A leg prosthesis bends at two side hinges, and this is the pivot in each: 600 a year.

Measure from the back of the lower bar's head, the face toward the wearer's knee. That head is 4 mm thick, and the pivot must sit fast in it. Its hole is chamfered 0.4 mm on the knee side. Outside it come a bronze bush whose flange fills the gap from 4 to 5 mm, the upper bar's head up to 8.8 mm, and a thrust washer 14.1 x 26 x 1.5 mm. The bush turns on the pivot and will be reamed to suit. An M8 screw, 11.5 mm long under a broad head, closes the stack. It must be fully tight and still leave about 0.2 mm of end play.

On the knee side there is 3 mm of room under soft leather, and nothing sharp may stick out. The radial load is 2.3 kN, with swings of up to 110 degrees at every step or seat. Grease is renewed rarely.

The end play decides the length. Heads, gap and washer add up to 10.3 mm, so the stud ends at 10.5 mm and the screw tightens on it, never on the bar. That length is held to 0.04 mm either way.

The washer's 14.1 mm bore sets the diameter. The journal is 13.95 mm, for a 14 mm bush. The seat is 14.04 mm, pressed into a 14 mm hole. Being so close, both are ground together.

A 19 x 1.5 mm flange on the knee side stops the stud from being drawn through the bar, and a 0.3 mm radius eases its root. A 0.5 mm radius would be too big for the hole's 0.4 mm chamfer: it would meet the chamfer's rim and hold the flange about 0.015 mm off the bar. The M8 thread runs right through. With the flange the stud is 12 mm long, so the screw's tip stays 0.5 mm inside it, away from the knee. The flange's outer edge on that side stands 1.5 mm proud of the bar. Left square it would be a sharp edge under the soft leather, so it is rounded to 0.5 mm.

It is turned from 42CrMo4 bar. Its skin is then induction-hardened, because with little grease the cheaper bronze should wear first.

The part in build123d (millimetres):

```python
"""Hinge stud."""

from build123d import *

BAR_T = 4
HINGE_GAP = 1
STUD_D, STUD_FLANGE_D, STUD_FLANGE_T = 14, 19, 1.5
STUD_ROOT_R, STUD_RIM_R = 0.3, 0.5  # the root clears the chamfer of the bar's hole; the rim lies under soft leather
THRUST_T = 1.5
SKIM = 0.2
PIVOT_THREAD = 8
PRESS, RUNNING = 0.04, 0.05  # interference and play, on the diameter
END_PLAY = 0.2
LEAD_IN = 0.4
RING_S = BAR_T + HINGE_GAP
THRUST_S = RING_S + BAR_T - SKIM
STUD_L = THRUST_S + THRUST_T + END_PLAY  # the pivot screw is tightened on the stud's end, which leaves the hinge its end play


def punch(places, d, depth=16):
    with Locations(*places):
        Cylinder(d / 2, depth, rotation=(0, 0, 40), mode=Mode.SUBTRACT)


def turned(profile):
    """The face inside the outline [(radius, z)], to be revolved about z."""
    with BuildSketch(Plane.XZ) as half:
        Polygon(*profile, align=None)
    return half.sketch


def stud_profile(stock=0):
    seat, journal, flange = (STUD_D + PRESS) / 2 + stock, (STUD_D - RUNNING) / 2 + stock, STUD_FLANGE_D / 2
    return [(journal - LEAD_IN, STUD_L), (journal, STUD_L - LEAD_IN), (journal, BAR_T), (seat, BAR_T - LEAD_IN), (seat, 0), (flange, 0), (flange, -STUD_FLANGE_T)]


with BuildPart() as stud:
    revolve(turned([(0, STUD_L), *stud_profile(), (0, -STUD_FLANGE_T)]), Axis.Z)
    fillet(stud.edges().filter_by(GeomType.CIRCLE).filter_by_position(Axis.Z, 0, 0).sort_by(SortBy.RADIUS)[0], STUD_ROOT_R)
    fillet(stud.edges().filter_by(GeomType.CIRCLE).sort_by(Axis.Z)[0], STUD_RIM_R)
    punch([Pos(0, 0)], PIVOT_THREAD, 4 * STUD_L)

result = stud.part
```
